When the load comes off, a corkscrew's short lever has to swing back by itself. This spring does it, 50,000 a year, among wine and water.

The datum is the pin that both levers share; y is up, x toward the cork. There is a slot 1.2 mm wide beside the long lever's ear, and a bush head 5.2 mm across fills its middle. The ear, 1 mm thick, has a 2 mm hole at (-1.3, -11.3) for one end. The other end may press on the short lever's web, whose inner face lies at x = -11.2 from y = -13 to -35. From y = -16.5 down, the long lever's arm closes the slot, but the space behind the arm stays free.

The web moves 6.5 degrees toward the cork when pushed. Aim for at least 1 N on the web at rest and no more than 8 N when pushed.

A coil won't go into a 1.2 mm slot, but a flat hairpin will. It is bent from 1 mm stainless spring wire, and its bow runs round the bush head with 0.2 mm to spare, so the head keeps it in place.

The front leg ends in a hook that turns sideways through the ear's hole. The back leg runs down, then bends away behind the long lever's arm, and lies along the web with a short straight foot between y = -24.3 and -26. The foot gives the web a line to bear on instead of the wire's cut end.

Free, the legs stand 8 degrees wider than when fitted, so there is force at rest. I estimate about 2 N there and nearly 4 N when pushed, still to be tested. A wire former makes it, and stress relief afterwards steadies the shape.

The part in OpenSCAD (millimetres):

```openscad
// Lever spring.

$fn = 96;

SHEET = 1;
WEB = -12.2; // outer face of both webs
SPRING_WIRE = 1;
HAIRPIN_R = 3.3;
FRONT_LEAN = -21;
BACK_LEAN = -4;
FRONT_LEG = 9.5;
HOOK_R = 1.5;
HOOK_L = 1.5;
KNEE = 13;
KNEE_R = 3;
FOOT = [-23.5, -26];

// Corners turned about the origin.
function turned(angle, corners) = [
    for (p = corners) [
        cos(angle) * p.x - sin(angle) * p.y,
        sin(angle) * p.x + cos(angle) * p.y,
        p.z
    ]
];

HOOK_Y = -(FRONT_LEG + HOOK_R);
FRONT = turned(FRONT_LEAN, [
    [HAIRPIN_R, HOOK_Y, HOOK_R + HOOK_L],
    [HAIRPIN_R, HOOK_Y, 0],
    [HAIRPIN_R, 0, 0]
]);
BACK_LEG = concat(
    turned(BACK_LEAN, [[-HAIRPIN_R, 0, 0], [-HAIRPIN_R, -KNEE, 0]]),
    [for (y = FOOT) [WEB + SHEET + SPRING_WIRE / 2, y, 0]]
);

function unit(v) = v / norm(v);

// The path is a list of stations, each a [point, direction] pair.

// Stations round the corner b, on the way from a to c.
function bend(a, b, c, r) =
    let (
        u = unit(b - a),
        v = unit(c - b),
        turn = acos(u * v),
        inward = unit(v - (u * v) * u),
        start = b - r * tan(turn / 2) * u,
        steps = ceil($fn * turn / 360)
    )
    [
        for (i = [0 : steps])
            let (t = turn * i / steps)
            [
                start + r * (sin(t) * u + (1 - cos(t)) * inward),
                cos(t) * u + sin(t) * inward
            ]
    ];

// Stations counterclockwise about the origin.
function bow(r, from, to) =
    let (steps = ceil($fn * (to - from) / 360))
    [
        for (i = [0 : steps])
            let (a = from + (to - from) * i / steps)
            [r * [cos(a), sin(a), 0], [-sin(a), cos(a), 0]]
    ];

// Outline of the wire at a station; side is square to its direction.
function ring(station, side) =
    let (up = cross(side, station[1]))
    [
        for (i = [0 : $fn - 1])
            let (a = 360 * i / $fn)
            station[0] + SPRING_WIRE / 2 * (cos(a) * side + sin(a) * up)
    ];

// Skin over a row of rings, closed at both ends.
module skin(rings) {
    n = len(rings[0]);
    last = len(rings) - 1;
    polyhedron(
        points = [for (r = rings) each r],
        faces = [
            [for (i = [n - 1 : -1 : 0]) i],
            for (k = [0 : last - 1], i = [0 : n - 1])
                let (j = (i + 1) % n)
                [k * n + i, k * n + j, (k + 1) * n + j, (k + 1) * n + i],
            [for (i = [0 : n - 1]) last * n + i]
        ],
        convexity = 4
    );
}

module spring() {
    hook = concat(
        [[FRONT[0], [0, 0, -1]]],
        bend(FRONT[0], FRONT[1], FRONT[2], HOOK_R)
    );
    hairpin = concat(
        bow(HAIRPIN_R, FRONT_LEAN, 180 + BACK_LEAN),
        bend(BACK_LEG[0], BACK_LEG[1], BACK_LEG[2], KNEE_R),
        bend(BACK_LEG[1], BACK_LEG[2], BACK_LEG[3], KNEE_R),
        [[BACK_LEG[3], [0, -1, 0]]]
    );
    hook_side = turned(FRONT_LEAN, [[1, 0, 0]])[0];

    skin([
        for (s = hook) ring(s, hook_side),
        for (s = hairpin) ring(s, cross(s[1], [0, 0, 1]))
    ]);
}

spring();
```
